A reel's crank drives its gears through this hollow shaft, which also carries the drag's clamping force. Heights are from its inner end.

- It turns on a fixed post: 3.95 mm in diameter to height 18.3, 2.95 mm from 19.3. The post's 6 mm flange supports it at 0.4; a clip at 35.65 retains it.
- A ratchet, 1.4 mm thick, seats at 1.0. Above it, up to 21.4, come other keyed pieces. All have 8.05 mm holes with two flats 6.05 apart, and go on from the outer end.
- A star nut, M7 x 0.5, works around 25 to 28 and must tighten anticlockwise, seen from outside.
- The crank arm, 2.5 mm thick, seats at 29.3, in a 7.05 mm hole with flats 4.55 apart. An M7 x 0.5 nut holds it.
- Loads: 6.9 N m from arm to ratchet; 800 N of clamping between star and ratchet.
- Grease, salt air; 20,000 a year.

The hardest-worked place is the ratchet's seat, where 6.9 N m passes through two flats over a length of only 1.4 mm. If pressure rises evenly from the middle of each flat, 2.64 mm from its edge, it reaches 3 x 6900 / (2 x 1.4 x 2.64²) = 1,060 MPa there; at the crank seat, 2.5 mm long, it reaches about 570 MPa. So the shaft is 420 stainless, hardened and tempered to 50 HRC, which yields at some 1,400 MPa. It is turned, threaded and milled first, then ground on the shank and honed in the bore.

An 11 mm flange, 1 mm thick, takes the clamping force under the ratchet. The shank is 7.96 mm with flats 5.96 apart. The thread is only 7 mm, so every keyed piece slides over it, and the flats simply run on through it. It is left-handed, to tighten anticlockwise.

At the crank seat the flats are 4.46 mm apart. The post's 4 mm bore would leave 0.23 mm of wall there; stepping down to 3 mm at height 19.9 leaves 0.73 mm. A recess at the inner end, 6.2 mm wide and 0.4 mm deep, takes in the post's flange.

The part in CadQuery (millimetres):

```python
"""Drive shaft."""

import cadquery as cq

FRAME = 22.5
RING_T = 1.2
PLATE_T = 1.5
RING_OUT = FRAME + RING_T
PLATE_TOP = RING_OUT + PLATE_T
SHAFT_X, SHAFT_END, SHAFT_D, SHAFT_FLATS, SEAT_FLATS, POST_BORES, POST_STEP = 25.4, 61, 8, 6, 4.5, (4, 3), 45
THREAD_D = 7
RATCHET_X = 26.4
SLEEVE_END = 46.8
ARM_X = 54.7

POST_FLANGE = 0.6
SHAFT_L, SHAFT_STEP, SHAFT_SEAT, SHAFT_FLANGE = SHAFT_END - SHAFT_X, SLEEVE_END - 1.3 - SHAFT_X, ARM_X - SHAFT_X, RATCHET_X - SHAFT_X
SHAFT_IN = [(6.2, 0), *[(d, PLATE_TOP + POST_FLANGE - SHAFT_X) for d in (6.2, POST_BORES[0])], (POST_BORES[0], POST_STEP - SHAFT_X),
            (POST_BORES[1], POST_STEP + 0.3 - SHAFT_X), (POST_BORES[1], SHAFT_L)]

body = cq.Workplane("XY").circle((SHAFT_D - 0.04) / 2).extrude(SHAFT_STEP).faces(">Z").edges().chamfer(0.2)
thread = cq.Workplane("XY").circle(THREAD_D / 2).extrude(SHAFT_L).faces(">Z").edges().chamfer(0.5)
bore = (
    cq.Workplane("XZ")
    .polyline([(0, 0), *[(d / 2, z) for d, z in SHAFT_IN], (0, SHAFT_L)])
    .close()
    .revolve(360, (0, 0), (0, 1))
)

shaft = cq.Workplane("XY").circle(11 / 2).extrude(SHAFT_FLANGE).union(body).union(thread).cut(bore)
for start, across in ((SHAFT_FLANGE, SHAFT_FLATS), (SHAFT_SEAT, SEAT_FLATS)):
    flats = (
        cq.Workplane("XY")
        .workplane(offset=start)
        .rarray(1, across - 0.04 + 3, 1, 2)
        .rect(10, 3)
        .extrude(SHAFT_L)
    )
    shaft = shaft.cut(flats)

result = shaft
```
